Joins a crawler's lifting arm to its camera. Datum: the arm's upper pivot; x rearward, z up.

- Arm: two 4 mm pins on the pivot, turning in 5.5 mm bushes; its inner faces are at y = ±8.4. It is 7 mm thick, and closed across from 16 mm behind the pivot. It slopes down rearward by 2 to 62 degrees and must stop there.
- Link: 8 mm wide, on a 4 mm pin at x = 7, z = 11; pulls 2.6 kN.
- Camera socket: on x = -78, axis at z = -29, rear boss 19 x 5.5 mm, four M2.5 screws at y = ±9.3, z = -41 and 4.
- Latch: slides 3.5 mm along x on two 8 mm rods at y = ±16.5, z = 0.5, and passes up to 14 N m to the arm. The rods mustn't carry that.
- A 4 mm cable arrives along the pivot's height and ends behind the socket.
- Folded, it rests on a buffer at x = -29, z = -28.
- Hand load: 100 N down at x = -172. Wet sewer. 200 a year.

Pivots, rods and socket face have to stay true to each other, so the carrier is milled from one piece of 6061 and anodised.

A front plate 8 mm thick and 48 wide holds the rods and the socket. Behind it runs a spine 16.4 mm wide. It ends in a fork with an 8.4 mm slot for the link, which leaves two lugs of 4 mm. At the link's pin they have 4 x 2.5 x 4 = 40 mm² between them, so 2.6 kN gives 65 MPa.

Each flank of the spine has a groove 1.5 mm deep under a ledge. The latch hooks in there, so the spine takes its load and the rods only guide.

A keel 24 mm wide below the spine rests on the buffer. The heel behind it meets the arm's underside at 62 degrees. The cable enters through a gland at pivot height, and a slot 9 mm wide in the front face leads its wires down to the contacts.

The model, in FreeCAD:

```python
"""Carrier."""

from math import cos, radians, sin, tan

import FreeCAD as App
import Part
from FreeCAD import Vector

PITCH = {1.6: 0.35, 2: 0.4, 2.5: 0.45, 3: 0.5, 4: 0.7, 5: 0.8, 6: 1.0}  # ISO 261 coarse
LEAD_IN = 0.3
PRESS = 0.02
BUSH_FIT = 0.01
GLAND_M = 8
GLAND_PITCH = 1
GLAND_THREAD = 5
GLAND_DEPTH = 8.5
GLAND_WAY = 4.5
GLAND_BORE = GLAND_M - GLAND_PITCH
SIDES = (-1, 1)
LINK_AT = (7, 11)
ARM_LOW = 2
ARM_STEP = 15
NOTCHES = 5
ARM_HIGH = ARM_LOW + (NOTCHES - 1) * ARM_STEP
ARM_T = 7
LUG_IN, LUG_OUT, EYE_R, SIDE_PLAY = 4.2, 8.2, 4.5, 0.2
SECTOR_R = 17
PLATE_X0, PLATE_X1, PLATE_Y, PLATE_TOP, PLATE_FOOT, SOCKET_Y = -78, -70, 24, 11, -45, 13
KEEL_Y, KEEL_TOP, KEEL_Z, KEEL_END, SPINE_TOP, HEEL_Z, CARRIER_FORK = 12, -7.5, -28, -22, 10, -19, -8
KEEL_BEVEL, KEEL_STEP_X, KEEL_STEP = 2.5, -27, 0.5
CAMERA_DROP, CARRIER_PORT_X, WIRE_WAY, WIRE_WAY_W = 29, -58, 6.8, 9
PLATE_OUTLINE = [(SOCKET_Y, PLATE_FOOT), (SOCKET_Y, -18, 5), (PLATE_Y, -7), (PLATE_Y, PLATE_TOP, 3)]
ROD_Y = 16.5
ROD_Z = 0.5
ROD_D = 8
LATCH_X0 = -39
LATCH_FOOT = -6.8
LATCH_TRAVEL = 3.5
LATCH_X1, LATCH_STOP = -SECTOR_R - 0.3, LATCH_X0 - LATCH_TRAVEL
HOOK_L, HOOK_T, HOOK_Y, LATCH_PLAY, LATCH_ENTRY = 7, 2.5, 6.9, 0.1, 8
HOOK_X, HOOK_TOP = LATCH_X1 - HOOK_L, LATCH_FOOT + HOOK_T
BOSS_D = 19
BOSS_L = 5.5
SOCKET_SCREWS = [(s * 9.3, y) for s in SIDES for y in (-12, 33)]
VALVE_M = 5
VALVE_THREAD = 6.6
VALVE_CORE = VALVE_M - PITCH[VALVE_M]
DOWN = Vector(0, 0, -1)
FORE = Vector(-1, 0, 0)
AFT = Vector(1, 0, 0)


def polar(r, angle):
    return r * cos(radians(angle)), r * sin(radians(angle))


def plane_yz(x=0):
    return App.Placement(Vector(x, 0, 0), App.Rotation(Vector(1, 1, 1), 120))


def plane_xz(y=0):
    return App.Placement(Vector(0, y, 0), App.Rotation(Vector(1, 0, 0), 90))


def mirrored(half):
    """An outline that is symmetric about its second axis, from its right half."""
    return half + [(-p[0], *p[1:]) for p in reversed(half)]


def outline(plane, points):
    """A polygon; a third number rounds that corner."""
    corners = [Vector(p[0], p[1], 0) for p in points]
    turns = []
    for i, p in enumerate(points):
        corner = corners[i]
        if len(p) > 2:
            r = p[2]
            u = (corners[i - 1] - corner).normalize()
            v = (corners[(i + 1) % len(corners)] - corner).normalize()
            half = u.getAngle(v) / 2
            middle = corner + (u + v).normalize() * (r / sin(half) - r)
            turns.append([corner + u * (r / tan(half)), middle, corner + v * (r / tan(half))])
        else:
            turns.append([corner])
    edges = []
    for i, turn in enumerate(turns):
        edges.append(Part.LineSegment(turns[i - 1][-1], turn[0]).toShape())
        if len(turn) > 1:
            edges.append(Part.Arc(*turn).toShape())
    face = Part.Face(Part.Wire(edges))
    face.Placement = plane
    return face


def slot(plane, a, b, r):
    """A slot of radius r round the centres a and b."""
    a, b = Vector(*a), Vector(*b)
    along = (b - a).normalize() * r
    side = Vector(-along.y, along.x, 0)
    face = Part.Face(Part.Wire([
        Part.LineSegment(a - side, b - side).toShape(),
        Part.Arc(b - side, b + along, b + side).toShape(),
        Part.LineSegment(b + side, a + side).toShape(),
        Part.Arc(a + side, a - along, a - side).toShape(),
    ]))
    face.Placement = plane
    return face


def holes(spots, into, *steps):
    """Stepped holes: (diameter, depth) from the mouth inward, or (diameter, depth, diameter there) for a taper."""
    cutters = []
    for spot in spots:
        top = 0
        for d, depth, *end in steps:
            base = Vector(*spot) + into * top
            if end:
                cutters.append(Part.makeCone(d / 2, end[0] / 2, depth - top, base, into))
            else:
                cutters.append(Part.makeCylinder(d / 2, depth - top, base, into))
            top = depth
    return cutters


def tapped(d, depth):
    return (d, depth), (d - PITCH[d], depth + 2 * PITCH[d])


def seat(d, depth):
    return (d + 2 * LEAD_IN, LEAD_IN, d), (d, depth)


def gland(depth):
    """Thread for the gland screw, and the conical seat on which it squeezes the bush round the cable."""
    return (GLAND_M, GLAND_THREAD), (GLAND_BORE, GLAND_DEPTH), (GLAND_BORE, GLAND_DEPTH + 0.75, GLAND_WAY), (GLAND_WAY, depth)


def lug(rest):
    """Two eyes, on the arm's pivot and on the link's, blended into the points of the body."""
    width = Vector(0, 2 * LUG_OUT, 0)
    eyes = slot(plane_xz(-LUG_OUT), (0, 0), LINK_AT, EYE_R).extrude(width)
    body = outline(plane_xz(-LUG_OUT), rest).extrude(width)
    return body.fuse(eyes).removeSplitter()


def pivot_holes():
    cutters = []
    for s in SIDES:
        cutters += holes([(0, s * LUG_OUT, 0)], Vector(0, -s, 0), *seat(5.5 + BUSH_FIT, LUG_OUT))  # dry bush 4 x 5.5
        cutters += holes([(LINK_AT[0], s * LUG_OUT, LINK_AT[1])], Vector(0, -s, 0), *seat(4 - PRESS, LUG_OUT))
    return cutters


HOOK_WAY_X = HOOK_X - LATCH_TRAVEL - 2, HOOK_X + LATCH_ENTRY - 0.4, LATCH_X1 + LATCH_ENTRY + 0.4  # end of the groove, and both sides of the way down to it
HOOK_WAY_Y, HOOK_WAY_R, LEDGE_Z = HOOK_Y - SIDE_PLAY, 1.6, HOOK_TOP + LATCH_PLAY

end, ledge, back = HOOK_WAY_X
heel = (-HEEL_Z * cos(radians(ARM_HIGH)) - ARM_T / 2) / sin(radians(ARM_HIGH))  # meets the arm's underside at its highest
shin = Vector(heel, HEEL_Z, 0) + Vector(*polar(5, 180 - ARM_HIGH), 0)

plate = outline(plane_yz(PLATE_X0), mirrored(PLATE_OUTLINE)).extrude(AFT * (PLATE_X1 - PLATE_X0))
foot = Vector(PLATE_X1, 0, PLATE_FOOT)
plate = plate.makeChamfer(4, [e for e in plate.Edges if (e.CenterOfMass - foot).Length < 1e-3])

keel = outline(plane_xz(-KEEL_Y), [(PLATE_X1 - 1, KEEL_TOP), (PLATE_X1 - 1, KEEL_Z), (PLATE_X1, KEEL_Z), (PLATE_X1, -21, 3.3),
                                   (-40, KEEL_Z), (KEEL_END, KEEL_Z, 2), (KEEL_END, KEEL_TOP)]).extrude(Vector(0, 2 * KEEL_Y, 0))
for s in SIDES:
    bevel = outline(plane_yz(), [(s * (KEEL_Y - KEEL_BEVEL), KEEL_Z), (s * KEEL_Y, KEEL_Z), (s * KEEL_Y, KEEL_Z + KEEL_BEVEL)])
    keel = keel.cut(bevel.extrude(FORE * (-PLATE_X1 - 1)))
    step = outline(App.Placement(), [(KEEL_STEP_X, s * (KEEL_Y - KEEL_STEP)), (0, s * (KEEL_Y - KEEL_STEP)), (0, s * KEEL_Y), (KEEL_STEP_X, s * KEEL_Y)])
    keel = keel.cut(step.extrude(DOWN * -KEEL_Z))

spine = lug([(PLATE_X1, HEEL_Z), (heel, HEEL_Z), (shin.x, shin.y), (EYE_R, -1), LINK_AT, (6, 15.3), (CARRIER_FORK, SPINE_TOP),
             (LATCH_STOP, SPINE_TOP), (LATCH_STOP, PLATE_TOP), (PLATE_X1, PLATE_TOP)])  # the step stops the drawn latch
carrier = plate.fuse(keel).fuse(spine).removeSplitter()

carrier = carrier.cut(Part.makeBox(30, 2 * LUG_IN, 40, Vector(CARRIER_FORK, -LUG_IN, -20)))
carrier = carrier.cut(pivot_holes())
for s in SIDES:
    way = [(end, KEEL_TOP, HOOK_WAY_R), (back, KEEL_TOP, HOOK_WAY_R), (back, PLATE_TOP), (ledge, PLATE_TOP), (ledge, LEDGE_Z), (end, LEDGE_Z, HOOK_WAY_R)]
    carrier = carrier.cut(outline(plane_xz(s * HOOK_WAY_Y), way).extrude(Vector(0, s * LUG_OUT, 0)))
wire_way = slot(plane_yz(PLATE_X0), (0, -CAMERA_DROP), (0, 0), WIRE_WAY_W / 2)
carrier = carrier.cut(wire_way.extrude(AFT * WIRE_WAY))  # the wires come down to the back of the contacts
carrier = carrier.cut(holes([(PLATE_X0, 0, -CAMERA_DROP)], AFT, (BOSS_D + 0.1, BOSS_L + 0.1)))
carrier = carrier.cut(holes([(PLATE_X0, 0, 0)], AFT, (5.5, KEEL_END - PLATE_X0)))
carrier = carrier.cut(holes([(CARRIER_FORK, 0, 0)], FORE, *gland(CARRIER_FORK - KEEL_END + 1)))
carrier = carrier.cut(holes([(PLATE_X0, y, z - CAMERA_DROP) for y, z in SOCKET_SCREWS], AFT, *tapped(2.5, 5.3)))
carrier = carrier.cut(holes([(PLATE_X0, s * ROD_Y, ROD_Z) for s in SIDES], AFT, *seat(ROD_D - PRESS, PLATE_X1 - PLATE_X0)))
carrier = carrier.cut(holes([(CARRIER_PORT_X, 0, PLATE_TOP)], DOWN, (VALVE_M, VALVE_THREAD), (VALVE_CORE, PLATE_TOP)))  # the socket is tested for leaks here

result = carrier.removeSplitter()
Part.show(result)
```
